A battery pack of up to 260 g rides on this panel, the roof of a small quadcopter's body, over a glued-on 3 mm foam pad that keeps it off the screw heads, and presses on the panel with 20 N at full thrust. Measured from the craft's centre, x aft and y right, it rests on six M3 threads at (-50.5, ±15.25), (15, ±15.25) and (68, ±12) mm; two 20 mm straps loop round it, and two 4 mm battery leads are tied under its right edge near x 5. It must end ahead of an upright panel at x 72, hold down an antenna holder that reaches from x 65 to there within 9.5 mm of the centre line, and stay inside propeller tips that pass at y ±30.6; we need 500 a year.

The load is modest and the spans are short, so 2 mm of 7075-T6, routed flat, is enough. The longest span is 65.5 mm between the front and middle screws. With 20 N at its middle the moment is 0.33 N·m. Two slots leave 22 mm of width there, which gives about 22 MPa.

The slots are 6.5 mm wide and lighten the plate. The right one also lets a cable tie pass round the 7.25 mm edge rail to hold the battery leads.

The sides run at ±17.5 mm, so the straps lie close to the pack. The plate widens where the screws need metal, to round lugs of 5.3 mm radius at the middle pair and to 39 mm across at the front; the tail is 41 mm wide. It stops at x 71.9, just ahead of the upright panel, and covers the front of the antenna holder.

The part in FreeCAD (millimetres):

```python
"""Top plate."""

import math

import FreeCAD as App
import Part
from FreeCAD import Vector

SIDES = (1, -1)
M3_LOOSE = 3.4
TOP_T = 2
WAIST_HALF = 20.5
POST_Y = 15.25
FRONT_POST_X, MID_POST_X, TAIL_POST_X, TAIL_POST_Y = -50.5, 15, 68, 12
POSTS = [(x, s * y) for x, y in ((MID_POST_X, POST_Y), (TAIL_POST_X, TAIL_POST_Y)) for s in SIDES]
TOP_FRONT_X, TOP_HALF, TOP_EAR_HALF, TOP_LUG_R, TOP_END_X = -54.5, 17.5, 19.5, 5.3, 71.9
SLOT_Y, SLOT_W = 7, 6.5
SLOTS = [(-42, 10), (20.5, 49)]  # from x, to x
TAIL_WINDOW, TAIL_BEVEL = [(53.5, 17.5, 1.6), (63.5, 8, 1.6), (64.5, 18, 1.6)], 1


def rounded(corners):
    """A polygon from (x, y, corner radius), anticlockwise."""
    points = [Vector(x, y, 0) for x, y, radius in corners]
    arcs = []
    for i, (x, y, radius) in enumerate(corners):
        corner = points[i]
        back = (points[i - 1] - corner).normalize()
        ahead = (points[(i + 1) % len(points)] - corner).normalize()
        half_angle = back.getAngle(ahead) / 2
        setback = radius / math.tan(half_angle)
        middle = (back + ahead).normalize() * (radius / math.sin(half_angle) - radius)
        arcs.append((corner + back * setback, corner + middle, corner + ahead * setback))
    edges = []
    for i, (start, middle, end) in enumerate(arcs):
        edges.append(Part.LineSegment(arcs[i - 1][2], start).toShape())
        edges.append(Part.Arc(start, middle, end).toShape())
    return Part.Face(Part.Wire(edges))


def both_sides(half):
    """The corners of a symmetric outline from those of its +y half, listed from +x to -x."""
    return half + [(x, -y, r) for x, y, r in reversed(half)]


TOP_M3 = [(FRONT_POST_X, s * POST_Y) for s in SIDES] + POSTS


def battery_slots():
    slots = []
    r = SLOT_W / 2
    for start, end in SLOTS:
        for s in SIDES:
            y = s * SLOT_Y
            a, b = Vector(start + r, y - r, 0), Vector(end - r, y - r, 0)
            c, d = Vector(end - r, y + r, 0), Vector(start + r, y + r, 0)
            slots.append(Part.Face(Part.Wire([
                Part.LineSegment(a, b).toShape(),
                Part.Arc(b, Vector(end, y, 0), c).toShape(),
                Part.LineSegment(c, d).toShape(),
                Part.Arc(d, Vector(start, y, 0), a).toShape()])))
    return slots


def tail_windows():
    return [rounded([(x, s * y, r) for x, y, r in TAIL_WINDOW]) for s in SIDES]


rim = both_sides([
    (TOP_END_X, 15.5, 1.5), (64, WAIST_HALF, 4), (49, WAIST_HALF, 6), (42, TOP_HALF, 6),
    (-35, TOP_HALF, 6), (-41, TOP_EAR_HALF, 6), (TOP_FRONT_X, TOP_EAR_HALF, 1.5),
    (TOP_FRONT_X, 11, 2), (TOP_FRONT_X + 3.3, 8, 2)])
up = Vector(0, 0, TOP_T)
plate = rounded(rim).extrude(up)
lugs = [Part.makeCylinder(TOP_LUG_R, TOP_T, Vector(x, y, 0)) for x, y in POSTS[:2]]
plate = plate.multiFuse(lugs).removeSplitter()

# The upright edges where the lugs meet the sides
lug_edges = [e for e in plate.Edges
             if abs(e.CenterOfMass.x - MID_POST_X) < TOP_LUG_R
             and abs(abs(e.CenterOfMass.y) - TOP_HALF) < 0.01
             and abs(e.CenterOfMass.z - TOP_T / 2) < 0.01]
plate = plate.makeFillet(2, lug_edges)

plate = plate.cut([face.extrude(up) for face in battery_slots() + tail_windows()])

# The top edges of the tail windows
window_edges = [e for e in plate.Edges
                if abs(e.CenterOfMass.z - TOP_T) < 0.01
                and 53.5 < e.CenterOfMass.x < 64.5
                and abs(e.CenterOfMass.y) < 18]
plate = plate.makeChamfer(TAIL_BEVEL, window_edges)

holes = [Part.makeCylinder(M3_LOOSE / 2, TOP_T + 2, Vector(x, y, -1)) for x, y in TOP_M3]
result = plate.cut(holes)
Part.show(result)
```
